The post beside a benchtop robot arm needs a flat, removable carrier for a 40 × 40 mm label, which service staff can take off and exchange. It lies on one face of a square post 50.8 mm wide, where four M4 threads in a 4.8 mm wall form a rectangle 35 mm across and 53 mm high, and it must not stand out past the post's sides. It bears no load, stays indoors in the dry, and 300 are needed a year.

A label and four screws ask for no more than a flat plate, so I cut it by laser from 5052-H32 aluminium, tumble it and powder coat it black. No tool has to be paid for.

At 47 mm wide it stays 1.9 mm inside each side of the post. At 66 mm high it leaves about 4 mm of metal between each 4.5 mm hole and the nearest edge. Button heads of 7.6 mm on the 53 mm pitch leave 45 mm of height between the two rows, enough for the label.

The plate is 3.04 mm thick, so it stays flat when handled, and an M4 × 8 screw still fills the post's 4.8 mm wall. The corners have a 2 mm radius.

CAD program (build123d, mm):

```python
"""Post plate."""

import functools
from build123d import *

CLEAR = {2.5: 2.9, 3: 3.4, 4: 4.5, 5: 5.5, 6: 6.6, 8: 9, 10: 11}
POST_PLATE = (47, 66)
POST_PLATE_T = 3.04
POST_PLATE_SCREWS = (35, 53)


def corners(x, y, z=0):
    return [Pos(i * x / 2, j * y / 2, z) for i in (-1, 1) for j in (-1, 1)]


def cut_at(places, tool):
    """Sinks the tool at each place of the part being built."""
    add([place * tool for place in places], mode=Mode.SUBTRACT)


@functools.cache
def plain(d, depth):
    return Solid.make_cylinder(d / 2, depth, Plane.XY.offset(-depth))


with BuildPart() as part:
    with BuildSketch():
        RectangleRounded(*POST_PLATE, 2)
    extrude(amount=POST_PLATE_T)
    cut_at(corners(*POST_PLATE_SCREWS, POST_PLATE_T), plain(CLEAR[4], POST_PLATE_T))

result = part.part
```
